The neck carries a running robot's sensor mast, about 1.3 kg with its centre of mass 80 mm above the neck, and must hold it steady through landing shocks of 3 g. Measured from its lower seat, it stands in a recess 78.05 mm in diameter and 2 mm deep in a base plate with four M4 clearance holes on a 70 mm circle, and 46 mm higher it bears a plate 122 mm in diameter with four M4 countersunk holes on the same circle, in line with the lower ones. Four M3 cap screws on a 48 mm circle hang head down from that upper plate and must stay clear, it works outdoors in dry weather, and 50 are needed a year.

A round seat below and a round plate above suggest a turned ring, here in 6061 with a 62 mm bore. The M3 heads reach a radius of 26.8 mm, so the bore clears them by 4 mm.

The foot is 78 mm in diameter to enter the recess. Above it the outside flares to 86 mm. Both ends have four M4 threads, 8.5 mm deep, on the 70 mm circle.

Strength is no concern: 1.3 kg at 3 g is 38 N, which makes 4.8 N·m at the foot and less than 1 MPa in the wall. Most of the metal between the screws can therefore go. Four pockets milled right through widen the bore to 73 mm there and leave 2.5 mm of wall at the foot. The full section stays only round the threads. The pockets' corners have an 8.5 mm radius, so a stout end mill can cut the whole 46 mm depth.

CAD program (build123d, mm):

```python
"""Neck. Its lower seat lies at z = 10, its upper end at z = 56."""

import math
from typing import NamedTuple
from build123d import *

PITCH = {2: 0.4, 2.5: 0.45, 3: 0.5, 4: 0.7, 5: 0.8, 6: 1, 8: 1.25}
LEAD_IN = 0.4


class Bolts(NamedTuple):
    size: float
    circle: float
    count: int


NECK_BASE, NECK_D, NECK_TOP = 10, 80, 56
NECK_SCREWS = Bolts(4, 70, 4)
CUT = Mode.SUBTRACT
DOWN = (Align.CENTER, Align.CENTER, Align.MAX)
X, Y, Z = Vector(1, 0, 0), Vector(0, 1, 0), Vector(0, 0, 1)
HERE = Location()


def polar(r, degrees, centre=(0, 0)):
    return centre[0] + r * math.cos(math.radians(degrees)), centre[1] + r * math.sin(math.radians(degrees))


def under(z):
    """A place at height z that looks down."""
    return Pos(0, 0, z) * Rot(180, 0, 0)


def circle(bolts, at=HERE, start=None):
    first = 180 / bolts.count if start is None else start
    return [at * Pos(*polar(bolts.circle / 2, first + k * 360 / bolts.count)) for k in range(bolts.count)]


def chain(arcs):
    """A face from corners (one point) and arcs (three points), joined by straight lines."""
    edges = []
    for arc, following in zip(arcs, arcs[1:] + arcs[:1]):
        if len(arc) == 3:
            edges.append(Edge.make_three_point_arc(*arc))
        if (following[0] - arc[-1]).length > 1e-6:
            edges.append(Edge.make_line(arc[-1], following[0]))
    return Face(Wire(edges))


def outline(corners):
    """A polygon of (u, v) or (u, v, corner radius)."""
    points, arcs = [Vector(c[0], c[1]) for c in corners], []
    for k, (corner, p) in enumerate(zip(corners, points)):
        if len(corner) == 2:
            arcs.append((p,))
            continue
        a, b = (points[k - 1] - p).normalized(), (points[(k + 1) % len(points)] - p).normalized()
        half = math.acos(a.dot(b)) / 2
        run, rise = corner[2] / math.tan(half), corner[2] / math.sin(half) - corner[2]
        arcs.append((p + a * run, p + (a + b).normalized() * rise, p + b * run))
    return chain(arcs)


def eased(shape, r):
    """The outline with all its sharp corners rounded, as a cutter leaves them."""
    face = shape.face()
    way = lambda edge, v: edge.tangent_at(0 if (edge @ 0 - Vector(v)).length < 1e-4 else 1)
    ways = lambda v: [way(e, v) for e in face.edges() if any(v.is_same(w) for w in e.vertices())]
    return face.fillet_2d(r, [v for v in face.vertices() if abs(ways(v)[0].dot(ways(v)[-1])) < 0.9999])


def prism(faces, axis, start, end, mode=Mode.ADD):
    """Extrudes outlines drawn in (y, z) along X, in (x, z) along Y, or in (x, y) along Z."""
    plane = Plane.YZ if axis is X else Plane.XZ if axis is Y else Plane.XY
    laid_out = [Pos(axis * min(start, end)) * (plane * f) for f in (faces if isinstance(faces, list) else [faces])]
    return extrude(laid_out, abs(end - start), dir=axis, mode=mode)


def turned(profile, at=HERE, mode=Mode.ADD):
    """Revolves (diameter, z) corners; a third number chamfers that corner."""
    points, section = [Vector(c[0] / 2, c[1]) for c in profile], []
    for k, (corner, p) in enumerate(zip(profile, points)):
        section += [p + (q - p).normalized() * corner[2] for q in (points[k - 1], points[(k + 1) % len(points)])] if len(corner) == 3 else [p]
    return revolve(at * (Plane.XZ * outline([(p.X, p.Y) for p in section])), Axis.Z.located(at), mode=mode)


def drill(places, d, depth):
    with Locations(*places):
        Cylinder(d / 2, depth, align=DOWN, mode=CUT)


def tap(places, size, depth, through=False):
    drill(places, size, depth)
    if not through:
        drill(places, size - PITCH[size], depth + 2.5 * PITCH[size])


def arc_slot(r, width, start, end):
    middle = (start + end) / 2
    return chain([tuple(Vector(*polar(radius, a)) for a in angles) for radius, angles in ((r + width, (start, middle, end)), (r, (end, middle, start)))])


with BuildPart() as neck:
    turned([(62, NECK_BASE), (NECK_D - 2, NECK_BASE, LEAD_IN), (NECK_D - 2, 28), (NECK_D + 6, 40), (NECK_D + 6, NECK_TOP), (62, NECK_TOP)])
    prism([Rot(0, 0, a) * eased(arc_slot(14, NECK_D / 2 - 17.5, -41, 41), 8.5) for a in range(0, 360, 90)], Z, NECK_BASE, NECK_TOP, CUT)  # the wall is thinned between the screws
    tap(circle(NECK_SCREWS, under(NECK_BASE)) + circle(NECK_SCREWS, Pos(0, 0, NECK_TOP)), 4, 8.5)

result = neck.part
```
